Between a rover wheel's hub and its nylon tread band sits a load-carrying member, which must hold the band central although the nylon changes size by up to 0.9%. About the wheel's axis, the hub side offers an insulating nose 61.8 mm across and four insulating sleeves of 10.8 on a 90 mm circle, and the band brings twelve metal pins of 8.05 on a 328 mm circle, long enough for 8.15 mm of thickness; live electrode bars lie outside a diameter of 352.6 and must not be touched. It sees 80 N m of torque and 343 N sideways at 200 mm radius, outdoors in wet gravel, and 80 a year are wanted at low weight.

All the interfaces lie in one plane, so a flat plate does the job: 8 mm 6061-T6, laser-cut and powder coated. Its 346 mm diameter lies 3.3 mm inside the live bars, and still 1.7 mm when the nylon has shrunk by 0.9% and drawn them in by 1.6 mm.

The twelve pins run in radial slots, 8.2 x 11 mm. Their flanks centre and drive the band with 0.15 mm of play, while their length lets it grow or shrink by 0.9%. They set the wheel's running, so they are milled after the laser, and masked from the powder. So are the 62 mm bore and the four 11 mm sleeve holes: they have only 0.2 mm of play, and a coat of 0.1 mm on each wall would fill it. Both faces are masked too outside a diameter of 308 mm, where the band slides: coated, the plate would be 8.2 mm thick there, and the pins leave it only 8.15.

Seven windows leave spokes 12 mm wide and save about 0.9 kg. The eighth sector stays closed except for a slot and three square holes. At 80 N m each spoke takes 98 N at mid-length, and bends to about 23 MPa at its ends. Sideways load governs: an estimated 135 MPa with a stud dug in, still to be tested. Window corners have 11 mm radii.

The part in FreeCAD (millimetres):

```python
"""Spoked disc."""

import math
import FreeCAD as App
import Part
from FreeCAD import Vector

HUB_CIRCLE = 90
DISC_THICK = 8
DISC_OD = 346
DISC_BORE = 62
SLEEVE_OD = 11
SPOKES, SPOKE_WIDTH, WINDOW_INNER, WINDOW_OUTER, WINDOW_CORNER = 8, 12, 57, 148, 11
CUTOUT_RADIUS, CUTOUT_OFFSET, CUTOUT_SLOT, CUTOUT_SQUARE, CUTOUT_PITCH = 101, 13, (60, 12), 14, 23
RIM_SCREWS, RIM_CIRCLE = 12, 328
RIM_SLOT = (11, 8.2)

Z_AXIS = Vector(0, 0, 1)


def polar(radius, angle):
    return Vector(radius * math.cos(math.radians(angle)), radius * math.sin(math.radians(angle)), 0)


def circle_of(diameter, count, start=0):
    return [polar(diameter / 2, start + 360 * k / count) for k in range(count)]


def prism(edges):
    return Part.Face(Part.Wire(edges)).extrude(Vector(0, 0, DISC_THICK))


def round_corners(shape, radius):
    """Fillet the upright edges of a prism."""
    upright = [e for e in shape.Edges if abs(e.Vertexes[0].Z - e.Vertexes[1].Z) > DISC_THICK / 2]
    return shape.makeFillet(radius, upright)


def rounded_box(length, width, radius, x, y):
    box = Part.makeBox(length, width, DISC_THICK, Vector(x - length / 2, y - width / 2, 0))
    return round_corners(box, radius)


HUB_SCREWS = circle_of(HUB_CIRCLE, 4)

sector = 360 / SPOKES

# window between two spokes
inner_angle = math.degrees(math.asin(SPOKE_WIDTH / 2 / WINDOW_INNER))
outer_angle = math.degrees(math.asin(SPOKE_WIDTH / 2 / WINDOW_OUTER))
p1 = polar(WINDOW_INNER, inner_angle)
p2 = polar(WINDOW_OUTER, outer_angle)
p3 = polar(WINDOW_OUTER, sector - outer_angle)
p4 = polar(WINDOW_INNER, sector - inner_angle)
window = prism([
    Part.LineSegment(p1, p2).toShape(),
    Part.Arc(p2, polar(WINDOW_OUTER, sector / 2), p3).toShape(),
    Part.LineSegment(p3, p4).toShape(),
    Part.Arc(p4, polar(WINDOW_INNER, sector / 2), p1).toShape(),
])
window = round_corners(window, WINDOW_CORNER)
cutters = [window.rotated(Vector(), Z_AXIS, k * sector) for k in range(SPOKES - 1)]

# the filled sector
cutouts = [rounded_box(*CUTOUT_SLOT, 1, CUTOUT_RADIUS, CUTOUT_OFFSET)]
for k in (-1, 0, 1):
    cutouts.append(rounded_box(CUTOUT_SQUARE, CUTOUT_SQUARE, 1,
                               CUTOUT_RADIUS + k * CUTOUT_PITCH, -CUTOUT_OFFSET))
cutters += [c.rotated(Vector(), Z_AXIS, -sector / 2) for c in cutouts]

# radial slots in the rim
r = RIM_SLOT[1] / 2
x1 = RIM_CIRCLE / 2 - RIM_SLOT[0] / 2 + r
x2 = RIM_CIRCLE / 2 + RIM_SLOT[0] / 2 - r
rim_slot = prism([
    Part.LineSegment(Vector(x1, -r, 0), Vector(x2, -r, 0)).toShape(),
    Part.Arc(Vector(x2, -r, 0), Vector(x2 + r, 0, 0), Vector(x2, r, 0)).toShape(),
    Part.LineSegment(Vector(x2, r, 0), Vector(x1, r, 0)).toShape(),
    Part.Arc(Vector(x1, r, 0), Vector(x1 - r, 0, 0), Vector(x1, -r, 0)).toShape(),
])
cutters += [rim_slot.rotated(Vector(), Z_AXIS, 360 * k / RIM_SCREWS) for k in range(RIM_SCREWS)]

cutters += [Part.makeCylinder(SLEEVE_OD / 2, DISC_THICK, p) for p in HUB_SCREWS]

disc = Part.makeCylinder(DISC_OD / 2, DISC_THICK)
disc = disc.cut(Part.makeCylinder(DISC_BORE / 2, DISC_THICK))
disc = disc.cut(cutters)

result = disc
Part.show(result)
```
